The lower half of a pressure washer's housing carries the motor and pump (6 kg) on a tube frame. Datum: motor axis at the housing's seam; x right, y back, z up, in mm.

- Frame: 28 mm tubes along y at x = 164 and −194, z = −98.5, each with vertical 6.6 mm holes at y = ±60. A 22 mm crossbar runs along x at y = 0, same height.
- Pump: two 4.8 mm tapping screws at x = −79, y = −86 and 28; seats at z = −5.5. The pump passes out through the left end, where it lies within 42 mm either side of y = −36 and 48 mm above and below z = 0.
- Cover: meets at z = 0; 4.2 mm tapping screws at (129, −129), (120, 96), (10, 96), (−100, 96), (−64, −149), (−8, −149). At the right end it has a cut-out for the air grille, 72 mm wide at the seam and 35 mm high.
- Cord: 9.5 mm, enters from behind at x = −45 on the seam, in a bend relief sleeve for a 13 mm hole. A clamp at y = 92 holds it with two 3.5 mm tapping screws, 22 mm apart.
- Air: in at the right end, out underneath; the fan's eye is 40 mm. A 2.5 mm partition stands on the floor at x = 100 and carries the motor's tail.
- Spray must drain. Flame-retardant.
- Mould: two side slides at most.
- 100,000 a year.

This is one large tub with many fixing points, so I injection mould it in flame-retardant PP with 2.5 mm walls.

The tubes lie at unequal distances, so the 42 mm wide feet have different reaches. Each arches over its tube and takes a vertical bolt. Their pockets open sideways, so the two end slides form them together with the air slots.

The pump's screws sit 88 mm above the floor. Solid pillars would sink and warp, so they are cones, hollow from below, with the same 2.5 mm wall. A channel in the floor clears the crossbar.

The right end has five slots with about 1,900 mm² in all at their narrowest, and the floor has twelve of 5 x 40 mm with about 2,360 mm². Both exceed the fan eye's 1,257 mm². Two 5 mm holes drain the space between intake and partition, and short ribs on the floor guide the partition. A raised bed under the cord lets the clamp squeeze it.

The part in FreeCAD (millimetres):

```python
"""Lower housing."""

import FreeCAD as App
import Part
from FreeCAD import Vector
from math import atan2, cos, degrees, radians, sin, tan

WALL = 2.5  # of the mouldings


def polar(r, angle):
    return r * cos(radians(angle)), r * sin(radians(angle))


def both_sides(half):
    """The right half of an outline or path, then its mirror image."""
    return [*half, *[(-p[0], *p[1:]) for p in reversed(half)]]


def frame(origin, x, normal):
    """The placement with this origin, x axis and z axis."""
    return App.Placement(origin, App.Rotation(x, normal.cross(x), normal, "ZXY"))


TUBE_D = 28
TRACK = 179
TUBE_R = TUBE_D / 2
WHEEL_R = 101.5
CROSSBAR_D = 22
HOUSING = Vector(15, -105, 200)
BOLT_Y, FOOT_W, FLOOR = 60, 42, -94
TUBE_Z = WHEEL_R - HOUSING.z
FACET_R = 5
BAND_DOWN = 16
SEAM = [(-117, -138), (-103, -138), (-83, -162), (13, -162), (38, -138), (138, -138), (138, 105), (-117, 105)]
POCKET_SCREWS = [(-64, -149), (-8, -149)]
RIM_SCREWS = [(129, -129), (120, 96), (10, 96), (-100, 96)]
VENT_W, VENT_TOP, VENT_BOTTOM, VENT_SLOTS, VENT_PITCH = 70, 35, -70, 5, 11
VENT = frame(Vector(137.4, 0, 0), Vector(0, 1, 0), Vector(cos(radians(1.16)), 0, -sin(radians(1.16))))
YZ = frame(Vector(0, 0, 0), Vector(0, 1, 0), Vector(1, 0, 0))
CORD_D, GUARD_D, CORD_X, CLAMP_Y, CLAMP_SPAN = 9.5, 13, -45, 92, 22
TOWER_TOP = -5.5
DEFLECTOR_X = 100
TRAY = [(-115, -112, 10), (135, -112, 10), (135, 97, 10), (-115, 97, 10), (-113, -78, -89), (133, -78, -89), (133, 95, -89), (-113, 95, -89)]
CHIN = [(-103, -130, 10), (112, -130, 10), (112, -90, 10), (-103, -90, 10), (-101, -87, -89), (110, -87, -89), (110, -60, -89), (-101, -60, -89)]  # leaves a channel under each front corner
PUMP = Vector(2, -141, 200)
EARS = (50, -64)
EAR_Z = 66


def rectangle(w, h, x=0, y=0):
    return [(x - w / 2, y - h / 2), (x + w / 2, y - h / 2), (x + w / 2, y + h / 2), (x - w / 2, y + h / 2)]


def placed(part, plane):
    """The part, moved from the XY plane to this one."""
    part = part.copy()
    part.Placement = plane
    return part


def drafted(outline, z0, z1, corner=0, lean=1, edge=0, inset=0):
    """A polygon with round corners, extruded from z0 to z1 with its sides leaning in; edge blends the far rim; inset gives the room inside a wall."""
    height = abs(z1 - z0) - inset
    up = 1 if z1 > z0 else -1
    slope = tan(radians(lean))
    profile = [(inset, 0), (inset + height * slope, height)]  # distance inside the outline, and height
    if edge:
        blend = edge - inset
        x, y = inset + (height - blend) * slope + blend / cos(radians(lean)), height - blend
        arc = [polar(blend, angle) for angle in (180 - lean, 135 - lean / 2, 90)]
        profile[1:] = [(x + dx, y + dy) for dx, dy in arc]
    levels = [(d, Vector(0, 0, z0 + up * h)) for d, h in profile]

    points = [Vector(x, y, 0) for x, y in outline]
    faces, rims, corners = [], ([], []), []
    for i, point in enumerate(points):
        u = (point - points[i - 1]).normalize()
        v = (points[(i + 1) % len(points)] - point).normalize()
        n, m = Vector(-u.y, u.x, 0), Vector(-v.y, v.x, 0)  # into the polygon
        miter = (n + m) * (1 / (1 + n.dot(m)))
        if corner or inset < 0:
            axis = u.cross(v)
            r = corner if axis.z > 0 else -corner
            center = point + miter * r
            start, middle, end = [
                [center + way * (d - r) + z for d, z in levels] for way in (n, (n + m).normalize(), m)
            ]
            turn = degrees(u.getAngle(v))
            faces.append(Part.makeLine(start[0], start[1]).revolve(center, axis, turn))
            if edge:
                faces.append(Part.Arc(*start[1:]).toShape().revolve(center, axis, turn))
            arcs = [[Part.Arc(start[k], middle[k], end[k]).toShape()] for k in (0, -1)]
        else:
            start = end = [point + miter * d + z for d, z in levels]
            arcs = [[], []]
        corners.append((start, arcs, end))
    for (_, arcs, a), (b, _, _) in zip(corners, corners[1:] + corners[:1]):
        faces.append(Part.Face(Part.makePolygon([a[0], b[0], b[1], a[1], a[0]])))
        if edge:
            faces.append(Part.Arc(*a[1:]).toShape().extrude(b[1] - a[1]))
        for rim, arc, k in zip(rims, arcs, (0, -1)):
            rim += [*arc, Part.makeLine(a[k], b[k])]
    faces += [Part.Face(Part.Wire(rim)) for rim in rims]
    return Part.Solid(Part.Shell(faces))


def posts(points, d, z0, z1, lean=0):
    """Round bosses or holes of diameter d at z0, which narrow by their draft toward z1."""
    height = abs(z1 - z0)
    way = Vector(0, 0, 1 if z1 > z0 else -1)
    if lean:
        solids = [Part.makeCone(d / 2, d / 2 - height * tan(radians(lean)), height, Vector(x, y, z0), way) for x, y in points]
    else:
        solids = [Part.makeCylinder(d / 2, height, Vector(x, y, z0), way) for x, y in points]
    return Part.makeCompound(solids)


def faceted(corners, radius):
    """A body of flat facets over these corners, four above and four below, with every edge blended."""
    sides = [(i, (i + 1) % 4, (i + 1) % 4 + 4, i + 4) for i in range(4)]
    faces = [
        Part.Face(Part.makePolygon([Vector(*corners[i]) for i in (*facet, facet[0])]))
        for facet in [(0, 1, 2, 3), (4, 5, 6, 7), *sides]
    ]
    core = Part.Solid(Part.Shell(faces))
    return Part.Solid(core.makeOffsetShape(radius, 1e-4, True).Shells[0])


def vent_outline():
    w = VENT_W / 2
    return both_sides([(w + 2, VENT_BOTTOM), (w, VENT_TOP - 16), (w - 15, VENT_TOP)])


def pump_opening(way):
    """Where the pump leaves the left end of each half of the housing."""
    y = PUMP.y - HOUSING.y
    outline = [(y - 50, -way), (y + 50, -way), (y + 48.5, 50 * way), (y - 48.5, 50 * way)]
    return placed(drafted(outline, -104, -250, lean=0), YZ)


def cord_opening():
    return Part.makeCylinder(GUARD_D / 2, 60, Vector(CORD_X, 98, 0), Vector(0, 1, 0))


def towers():
    """Centres of the pillars under the pump's two screws."""
    return [(PUMP.x - EAR_Z - HOUSING.x, PUMP.y - x - HOUSING.y) for x in EARS]


def lower_body(inset=0):
    below = Part.makeBox(600, 600, 200, Vector(-300, -300, -200))
    tower_room = posts(towers(), 19 + 2 * inset, FLOOR - 1, TOWER_TOP - WALL + inset, lean=1)
    back = drafted(rectangle(262, 60, 10, 112), FLOOR - 1, -BAND_DOWN + 1, corner=8, lean=2, inset=-inset).common(
        drafted(rectangle(238, 90, 10, 112), FLOOR - 2, 0, lean=1, inset=-inset)
    )
    front = placed(
        drafted([(-78, -90), (38, -90), (24, 0), (-64, 0)], 0, -7, corner=8, lean=15, inset=-inset),
        frame(Vector(0, -123, -28), Vector(1, 0, 0), Vector(0, *polar(1, 203.5))),
    )
    crossbar = placed(
        drafted(both_sides([(18, FLOOR - 6), (10, TUBE_Z + CROSSBAR_D / 2 + 1)]), -150, 170, lean=0, inset=-inset),
        YZ,
    )
    band = drafted(SEAM, 0, -BAND_DOWN, corner=9, lean=3, edge=3, inset=inset).cut(tower_room)
    return (
        faceted(TRAY, FACET_R - inset)
        .fuse(faceted(CHIN, FACET_R - inset))
        .common(below)
        .cut(back)
        .cut(front)
        .cut(crossbar)
        .cut(tower_room)
        .fuse(band)
        .removeSplitter()
    )


def saddle_plane(side, y):
    """On a side tube's axis: x along the tube, y up, z outward."""
    return frame(Vector(side * TRACK - HOUSING.x, y, TUBE_Z), Vector(0, side, 0), Vector(side, 0, 0))


def saddle_reach(side):
    return 26.5 if side > 0 else 76.5


def arched(start, middle, end, w):
    """An outline of (z, y) points, with an arc through middle between its two runs of lines, extruded by w to both sides."""
    start, (middle,), end = [[Vector(-w, y, z) for z, y in run] for run in (start, [middle], end)]
    arc = Part.Arc(start[-1], middle, end[0]).toShape()
    lines = Part.makePolygon([*end, *start])
    return Part.Face(Part.Wire([arc, *lines.Edges])).extrude(Vector(2 * w, 0, 0))


def under_saddle(side, more=0):
    """The room under a foot, in its own plane; with more, the floor of its pockets, which has draft."""
    r, root = TUBE_R + more, -saddle_reach(side) - 2
    z = 2.3 * more
    y = r - z * more / 280
    half = degrees(atan2(r - z, y))  # of the arc over the tube
    roof = [polar(r, 2 * half)]
    if more:
        roof.append((z, y))
    roof.append((root, r - root * more / 280))
    return arched([(root, -20), (r, -20), (r, 0)], polar(r, half), roof, FOOT_W / 2 + 1)


def saddle(side):
    """A ribbed foot that arches from the end wall over a side tube."""
    root, top = -saddle_reach(side), TUBE_R + 3
    foot = (
        arched(
            [(root, top + 14), (root, 1), (top + 1, 1), (top + 1, 12)],
            (2, top + 8),
            [(-16, top + 13)],
            FOOT_W / 2,
        )
        .common(drafted(rectangle(FOOT_W, 100), root, 20, lean=0.6))
        .cut(under_saddle(side))
    )
    for x, w in ((-14, 7), (0, 14.5), (14, 7)):
        foot = foot.cut(drafted(rectangle(w, 44, x, 26), 20, root - 1, lean=0.6).cut(under_saddle(side, 3)))
    return foot


def vent_slots():
    slots = []
    for k in range(VENT_SLOTS):
        x = (k - (VENT_SLOTS - 1) / 2) * VENT_PITCH
        high = VENT_TOP - 8 - abs(x) / 3
        outline = rectangle(5, high - VENT_BOTTOM - 8, x, (high + VENT_BOTTOM + 8) / 2)
        slots.append(placed(drafted(outline, 4.5, -2, corner=1.5, lean=3), VENT))
    return slots


def exhaust_slots():
    """In the floor, with two drains between vent and partition."""
    slots = [drafted(rectangle(5, 40, x, y), FLOOR - 1, FLOOR + WALL + 1, corner=2, lean=0) for x in range(-30, 51, 16) for y in (-48, 48)]
    return [*slots, posts([(DEFLECTOR_X + 20, y) for y in (-48, 48)], 5, FLOOR - 1, FLOOR + WALL + 1)]


clamp_screws = [(CORD_X + side * CLAMP_SPAN / 2, CLAMP_Y) for side in (-1, 1)]

housing = lower_body()
for side in (-1, 1):
    foot = saddle(side)
    for y in (-BOLT_Y, BOLT_Y):
        housing = housing.fuse(placed(foot, saddle_plane(side, y)))

housing = (
    housing.cut(lower_body(WALL))
    .fuse(placed(drafted(vent_outline(), 0, 4, corner=8, lean=5), VENT))
    .fuse(posts([*RIM_SCREWS, *POCKET_SCREWS, *clamp_screws], 9.5, 1 - BAND_DOWN, 0, lean=1))
    .fuse(drafted(rectangle(CLAMP_SPAN, 3, CORD_X, CLAMP_Y), 1 - BAND_DOWN, -CORD_D / 2 + 1.4))  # the cord's bed, which with the clamp squeezes it by a fifth
    .fuse(posts(towers(), 9.5, TOWER_TOP - 1, TOWER_TOP - 17, lean=1))
    .cut(posts(towers(), 3.95, TOWER_TOP + 1, TOWER_TOP - 15, lean=0.6))
    .cut(posts([*RIM_SCREWS, *POCKET_SCREWS], 3.45, 1, -14, lean=0.6))
    .cut(posts(clamp_screws, 2.9, 1, -14, lean=0.6))
    .removeSplitter()
)

for x in (DEFLECTOR_X - 1.5, DEFLECTOR_X + WALL + 1.5):  # guides of the partition
    for y in (-42, 42):
        housing = housing.fuse(drafted(rectangle(2.4, 24, x, y), FLOOR + 1, FLOOR + 14))

bolts = [(side * TRACK - HOUSING.x, y) for side in (-1, 1) for y in (-BOLT_Y, BOLT_Y)]
for opening in [pump_opening(-1), cord_opening(), *vent_slots(), *exhaust_slots(), posts(bolts, 7.4, TUBE_Z, TUBE_Z + TUBE_R + 6)]:
    housing = housing.cut(opening)

result = housing.removeSplitter()
Part.show(result)
```
